This part is the last gear and the axle of a robot vacuum's drive wheel. Measure z along the axle, outward from the gearbox's inboard face.

It takes a 4:1 reduction from an acetal pinion: module 0.8, 12 teeth, profile shift +0.4, axis 24 mm away, z 2.6 to 7.5. On the pinion's axis a wheel of 14.4 mm radius turns at z 7.5 to 11.3. The gearbox is 21 mm in radius inside, from z 2 to 12.2.

Bronze bushes: bore 8 at z −4 to 2, and bore 6 at z 12.2 to 16.2. The road wheel has a hexagonal socket at z −12 to −5, 6.48 across flats at its mouth (z −5) and narrowing by 0.6° a side to 6.33 at its floor. In the floor, at each corner, is a recess for a gate's stub, 1.5 mm across and 0.6 mm deep, 2.7 mm from the axis. A 2.9 mm tapping screw comes through the middle of the floor from inboard, its tip at z −4.5.

Torque is 0.185 N·m running and 0.6 N·m at peak, at 81 rpm. The tyre carries 10 N at z −9. Greased. We need 120,000 a year.

Gear, shaft and hexagon are one PA6 moulding, so no joint between them has to carry the 0.6 N·m. PA6 also runs well against the acetal pinion.

The ratio and centre distance fix 48 teeth of module 0.8, with a shift of −0.4 to suit the pinion. The face is 4.5 mm. At peak the tooth force is 0.6 / 0.0192 = 31 N. It acts about 1.7 mm above a root that is 1.4 mm thick without its radii, so the root stress is 6 × 31 × 1.7 / (4.5 × 1.4²) = 36 MPa, not far under the 45 MPa or so at which moist PA6 yields. In sharp corners the stress would peak above that, and there PA6 cracks first. So the tooth roots have a radius of 0.3 mm; the pinion's tips stay 0.36 mm off the root, so they clear it.

The web is recessed to 2.2 mm to keep the moulding even. Above it the hub is 7.6 mm across, which clears the neighbouring wheel.

The journals are 7.8 and 5.8 mm, each with 0.2 mm of play. The hexagon is 6.4 mm across flats and tapers 0.6° toward the road wheel. A 2.3 mm hole takes the screw. A 3.4 mm core from the other end thins the shaft, with 1.6 mm left solid between them. The gate sits in a corner of the hexagon's end, off every running face.

CAD program (CadQuery, mm):

```python
"""Axle gear. The last gear, in one with the wheel's axle and its hexagon."""

import math
import cadquery as cq

WALL = 2
THIN = 1.6
DRAFT = 1
RIB_DRAFT = 0.6
JOURNAL_PLAY = 0.2  # of moulded shafts in their bushes and moulded gears on their pins
SCREW_L = 9.5
PILOT = 2.3
WHEEL_STAGES = [(0.5, 10, 40), (0.7, 10, 40), (0.8, 12, 48)]  # module, pinion, wheel: 64 to 1
SHIFT, BACKLASH = 0.4, 0.12
ROOT_R = 0.3  # at the foot of each tooth, for PA6 cracks from sharp corners
CASE_RIM = 12.2
LOW_PLANE = (2.6, 7.1)
HUB_WEB = -14
HEX_AF = 6.4
BIG_BUSH = (8, 11, 6)
SMALL_BUSH = (6, 9, 4)


def polar(r, angle):
    return r * math.cos(math.radians(angle)), r * math.sin(math.radians(angle))


def lean(height, draft=DRAFT):
    return height * math.tan(math.radians(draft))


def teeth(plan, module, count):
    """Draws a wheel's involute teeth, 20 degrees, with a gap on -x."""
    shift, pressure = -SHIFT, math.radians(20)
    pitch = module * count / 2
    base, root, tip = pitch * math.cos(pressure), pitch + module * (shift - 1.25), pitch + module * (shift + 1)
    thick = module * (math.pi / 2 + 2 * shift * math.tan(pressure) - BACKLASH)
    start = root + 0.9 * ROOT_R  # the root's radius runs into the flank at the start

    def half(r):
        angle, rise = math.acos(min(base / max(r, start), 1)), min((r - root) / ROOT_R, 1)
        foot = ROOT_R * (1 - math.sqrt(rise * (2 - rise)))  # the root's radius widens the tooth by this on each side
        return math.degrees(thick / (2 * pitch) + math.tan(pressure) - pressure - math.tan(angle) + angle + foot / r)

    flank = [root, root + 0.3 * ROOT_R, start, (start + tip) / 2, tip]
    for k in range(count):
        middle = 360 * (k + 0.5) / count
        up = [polar(r, middle - half(r)) for r in flank]
        down = [polar(r, middle + half(r)) for r in reversed(flank)]
        plan = plan.lineTo(*up[0]) if k else plan.moveTo(*up[0])
        plan = plan.threePointArc(up[1], up[2]).threePointArc(up[3], up[4])
        plan = plan.lineTo(*down[0]).threePointArc(down[1], down[2]).threePointArc(down[3], down[4])
    return plan.close()


def turned(section):
    """Revolves a section of (radius, height) points about the upright axis."""
    return cq.Workplane("XZ").polyline(section).close().revolve(360, (0, 0, 0), (0, 1, 0))


neck, end = WALL - BIG_BUSH[2] - 0.6, HUB_WEB + WALL
low, high = LOW_PLANE

# the wheel, with its web sunk between rim and hub
wheel = teeth(cq.Workplane("XY", origin=(0, 0, low)), *WHEEL_STAGES[2][::2]).extrude(high - low)
web = low + 2.2
wheel = wheel.cut(cq.Workplane("XY", origin=(0, 0, web)).circle(31 / 2).circle(9 / 2).extrude(high - web))

# the axle, from the big journal up to the small one
big, small = (BIG_BUSH[0] - JOURNAL_PLAY) / 2, (SMALL_BUSH[0] - JOURNAL_PLAY) / 2
collar = (SMALL_BUSH[0] + 1.6) / 2
shoulder, top = CASE_RIM - 0.2, CASE_RIM + SMALL_BUSH[2] - 0.4
axle = turned([
    (0, neck),
    (big - 0.15, neck),
    (big, neck + 0.15),
    (big, WALL + 0.2),
    (5, WALL + 0.2),
    (5, low),
    (collar, low),
    (collar, high),
    (collar - lean(shoulder - high), shoulder),
    (small, shoulder),
    (small, top - 0.3),
    (small - 0.3, top),
    (0, top),
])

# the hexagon narrows toward its end
hexagon = (
    cq.Workplane(cq.Plane((0, 0, neck), (1, 0, 0), (0, 0, -1)))
    .polygon(6, 2 * HEX_AF / math.sqrt(3))
    .extrude(neck - end, taper=RIB_DRAFT)
)

# cored hole for the tapping screw, PILOT across at half its depth
more = lean(SCREW_L / 2, RIB_DRAFT)
pilot = turned([
    (0, end),
    (PILOT / 2 + more + 0.3, end),
    (PILOT / 2 + more, end + 0.3),
    (PILOT / 2 - more, end + SCREW_L),
    (0, end + SCREW_L),
])

# the core from the other end
mouth, floor = CASE_RIM + SMALL_BUSH[2], end + SCREW_L + THIN
core = turned([(0, floor), (3.4 / 2 - lean(mouth - floor, RIB_DRAFT), floor), (3.4 / 2, mouth), (0, mouth)])

result = wheel.union(axle).union(hexagon).cut(pilot).cut(core)
```
